- Carries one long edge of a sideboard's floor on the inside of a bottom rail.
- Datum: the rail's top edge. The rail is oak, 32 thick, 52 high and 2060 long between two posts.
- The floor is an 18 mm board, flush with the rail's top, so its underside is 18 below the datum.
- Room: down to 52 below the datum, to stay hidden behind the rail.
- The floor is put in loose and must be fixed from below, after the frame is glued.
- Load: 625 N down, partly concentrated at mid-length by an upright divider.
- Two per cabinet, 400 a year.

This is a ledge nobody sees, so it stays a plain oak strip, 25 × 25 mm, planed, cut to length and drilled in a jig. It is 2059.4 mm long, 0.6 short of the rail, so it never stands out past the rail's ends.

Glue along the rail carries the load: 625 N over 2059 × 25 mm is about 0.01 MPa. Four 4 × 40 screws clamp it while the glue sets. Four more go up into the floor. The 25 mm section suits one screw for both jobs: 15 mm of it enters the rail or the floor, so its tip stops 3 mm below the floor's upper face.

The two rows are staggered by 60 mm so that crossing screws miss each other. All heads are countersunk.

The model, in FreeCAD:

```python
"""Long cleat. The origin is in its middle, 30.5 below the rail's top edge; Z points up and Y away from the rail."""

import FreeCAD as App
import Part
from FreeCAD import Vector

WIDTH = 2280
POST_W = 110
SPAN = WIDTH - 2 * POST_W
SHORT = 0.6  # the cleat is so much shorter than the rail, so that it never stands out past the rail's ends
CLEAT = 25
RAIL_SCREW_ROW = (-900, -300, 300, 900)  # along the cleats
PANEL_SCREW_ROW = (-960, -360, 360, 960)
CASE_SCREW = (4, 40)
CLEAR = {6.3: 6.5, 4: 4.5, 3.5: 3.9, 3: 3.4}

length = SPAN


def screw_hole(pos, direction):
    """Clearance hole with a 90 degree countersink at pos."""
    d, depth = CASE_SCREW
    hole = Part.makeCylinder(CLEAR[d] / 2, depth, pos, direction)
    return hole.fuse(Part.makeCone(d, 0, d, pos, direction))


cleat = Part.makeBox(
    length - SHORT, CLEAT, CLEAT, Vector(-(length - SHORT) / 2, -CLEAT / 2, -CLEAT / 2)
)
holes = [screw_hole(Vector(x, CLEAT / 2, 0), Vector(0, -1, 0)) for x in RAIL_SCREW_ROW]
holes += [screw_hole(Vector(x, 0, -CLEAT / 2), Vector(0, 0, 1)) for x in PANEL_SCREW_ROW]

result = cleat.cut(holes)
Part.show(result)
```
